- One of twelve equal 30° segments that form the iron ring of a servo motor's stator. Each carries one coil.
- Rotor: 24.3 mm in diameter, eight poles, 0.35 mm running gap, up to 8,000 rpm.
- Housing: aluminium, 48 mm bore. It must hold the ring against 4 Nm, also when both are 50 K warmer.
- Active length: 75 mm.
- Coil: each side needs 18.5 mm² of slot, plus 0.2 mm paper round it. Neighbouring coils end about 0.5 mm apart.
- The paper is folded and needs a flat slot bottom.
- Mean pull along the gap at peak torque: 4 Nm / (12 × 12.5 mm) = 27 N a segment.
- The ring is potted in resin.
- Quantity: 120,000 a year.

With 0.5 mm between finished coils, a winding needle has no lane in a closed ring. So each tooth is a separate piece, wound from outside and joined afterwards.

Eight poles at 8,000 rpm give the field a frequency of 4 × 8,000/60 = 533 Hz. I therefore stamp 0.35 mm electrical steel and interlock the sheets in the die, to a 75 mm stack.

- **Tooth:** 3.2 mm wide, which leaves about 23.7 mm² of slot on each side for coil and paper.
- **Yoke:** 2.8 mm deep behind the tooth and 2.1 mm at the joints. The slot bottom is flat for the folded paper.
- **Shoe:** about 1 mm thick, nearly three sheets. Neighbouring shoes leave a 1.8 mm mouth.
- **Joint:** a round tongue fits the next segment's groove with 0.02 mm of play all round, so the bore lines up before bonding.
- **Outside:** 48.09 mm, for a shrink fit. At 50 K the aluminium outgrows the steel by 48 × 11 × 10⁻⁶ × 50 = 0.03 mm, which leaves 0.06 mm of grip.

The part in FreeCAD (millimetres):

```python
"""Stator core."""

from math import asin, cos, degrees, radians, sin, tan

import FreeCAD as App
import Part
from FreeCAD import Vector

BORE = 48
SLOTS, STACK, STATOR_BORE, SHRINK_FIT = 12, 75, 25, 0.09
TOOTH, SHOE_X, YOKE_X, SLOT_MOUTH, TONGUE_AT, TONGUE_R = 3.2, 13.4, 21.2, 1.8, 23, 0.5
PITCH = 360 / SLOTS
SLOT_SLOPE = tan(radians(PITCH / 2))


def polar(r, angle):
    return Vector(r * cos(radians(angle)), r * sin(radians(angle)), 0)


def joint_edges(r, angle, d):
    """A half round of radius r on a joint face, and the line from it to the rim."""
    start, end = polar(TONGUE_AT - r, angle), polar(TONGUE_AT + r, angle)
    middle = polar(TONGUE_AT, angle) + polar(r, angle + 90)
    return [
        Part.Arc(start, middle, end).toShape(),
        Part.makeLine(end, polar(d / 2, angle)),
    ]


def tooth_outline(d):
    """The tooth that lies on +x, with its shoe and its share of the yoke."""
    def edge(x, inset):
        return Vector(x, x * SLOT_SLOPE - inset / cos(radians(PITCH / 2)), 0)

    mouth_angle = PITCH / 2 - degrees(asin(SLOT_MOUTH / STATOR_BORE))
    half = [
        polar(STATOR_BORE / 2, mouth_angle),
        edge(SHOE_X, SLOT_MOUTH / 2),
        Vector(SHOE_X, TOOTH / 2, 0),
        Vector(YOKE_X, TOOTH / 2, 0),
        edge(YOKE_X, 0),
    ]
    lower = [Vector(p.x, -p.y, 0) for p in half]
    tongue_r = TONGUE_R - 0.02

    edges = Part.makePolygon(lower + [polar(TONGUE_AT - TONGUE_R, -PITCH / 2)]).Edges
    edges += joint_edges(TONGUE_R, -PITCH / 2, d)
    edges.append(Part.Arc(polar(d / 2, -PITCH / 2), Vector(d / 2, 0, 0), polar(d / 2, PITCH / 2)).toShape())
    edges += joint_edges(tongue_r, PITCH / 2, d)[::-1]
    edges += Part.makePolygon([polar(TONGUE_AT - tongue_r, PITCH / 2)] + half[::-1]).Edges
    edges.append(Part.Arc(half[0], Vector(STATOR_BORE / 2, 0, 0), lower[0]).toShape())
    return Part.Face(Part.Wire(edges))


def make_stator_core():
    """One of twelve segments; a tongue and a groove line it up with its neighbours."""
    return tooth_outline(BORE + SHRINK_FIT).extrude(Vector(0, 0, STACK))


result = make_stator_core()
Part.show(result)
```
